Design a battery contact that solders to a circuit board; one part must serve both poles. We need 80,000 a year.

Measure from the bay's centre on the board's face. The cell, 18.5 mm across and 50.5 long, lies parallel to the board with its axis 10 mm above it, and its poles are at ±25.25 mm. One pole is a nub 5 mm across and 1.5 high. The can passes 0.75 mm above the board.

The board is 1 mm thick. At 20.5 mm from the centre it has two slots, 2.6 mm long toward the pole and 1.5 wide, 2.9 mm either side of the axis. A fixed rib at 26.95 mm limits travel.

Press with 3 to 10 N and carry 85 mA. The cell is pushed in toward the board by hand, and in a fall it can shift 0.4 mm endways. Keep within 13 mm above the board and 8 of width.

The contact is a leaf standing on a foot, stamped in a progressive die from 0.25 mm stainless spring steel 301. Nickel plating lets it take solder. The foot lies flat under the can with 0.5 mm to spare, and two 1.2 mm tabs go through the board.

The leaf is 7 mm wide and carries a V-shaped nose, which the cell pushes back 0.9 mm. Held rigidly it would press with 5.7 N; the give of bend and foot should leave about 4.5 N. That puts 4.5 x 9.4 / 0.073 = 580 MPa at the foot. A shift of 0.4 mm raises it to about 840 MPa, so the steel needs a spring temper.

Above the nose the strip flares out at 40°. Its tip stands 1.1 mm outside the cell's end, so the cell slides in without catching. All bends have a 1.5 mm inner radius, six times the thickness.

The model, in FreeCAD:

```python
"""Cell contact."""

import math
import FreeCAD as App
import Part
from FreeCAD import Vector

CELL_L = 50.5
CELL_Z = 10.7
BOARD_T, BOARD_Z = 1, 21.7
STRIP, STRIP_R, CONTACT_W = 0.25, 1.5, 7
TAB_X, TAB_W, TAB_L = 19.8, 1.2, 2.2
PRELOAD, NOSE_OFFSET, FLANK, LEAD_IN, FLANK_ANGLE = 0.9, 0.5, 3.2, 3.9, 40
TAB_GAP_END = TAB_X + STRIP_R + STRIP


def contact_line(d):
    """Corners of the strip's line over the board, d to the left of its middle: tab's tip, toe, heel, knee, nose on the cell's pole, end of the lead-in."""
    flare = math.radians(FLANK_ANGLE)
    x, z = CELL_L / 2 - PRELOAD + STRIP + STRIP_R - (STRIP_R + STRIP / 2) / math.cos(flare), BOARD_Z - BOARD_T - CELL_Z - NOSE_OFFSET
    heel, rise = x + FLANK * math.sin(flare), FLANK * math.cos(flare)
    return [
        (TAB_X - d, -TAB_L),
        (TAB_X - d, STRIP / 2 + d),
        (heel - d, STRIP / 2 + d),
        (heel - d, z - rise - d * math.tan(flare / 2)),
        (x - d / math.cos(flare), z),
        (x + LEAD_IN * math.sin(flare) - d * math.cos(flare), z + LEAD_IN * math.cos(flare) + d * math.sin(flare)),
    ]


def round_bends(body, corners, radius):
    """Fillet the edges across the strip at the given corners."""
    edges = [min(body.Edges, key=lambda e: e.CenterOfMass.distanceToPoint(Vector(x, 0, z))) for x, z in corners]
    return body.makeFillet(radius, edges)


left, right = contact_line(STRIP / 2), contact_line(-STRIP / 2)

outline = [Vector(x, -CONTACT_W / 2, z) for x, z in left + right[::-1]]
contact = Part.Face(Part.makePolygon(outline + outline[:1])).extrude(Vector(0, CONTACT_W, 0))

# inside of the bends first, then the outside
contact = round_bends(contact, [right[1], left[2], left[3], right[4]], STRIP_R)
contact = round_bends(contact, [left[1], right[2], right[3], left[4]], STRIP_R + STRIP)

# the gap between the tabs
gap_l, gap_w, gap_h = 2 * (TAB_GAP_END - TAB_X), CONTACT_W - 2 * TAB_W, 3 * TAB_L
gap = Part.makeBox(gap_l, gap_w, gap_h, Vector(TAB_X - gap_l / 2, -gap_w / 2, -gap_h / 2))

result = contact.cut(gap)
Part.show(result)
```
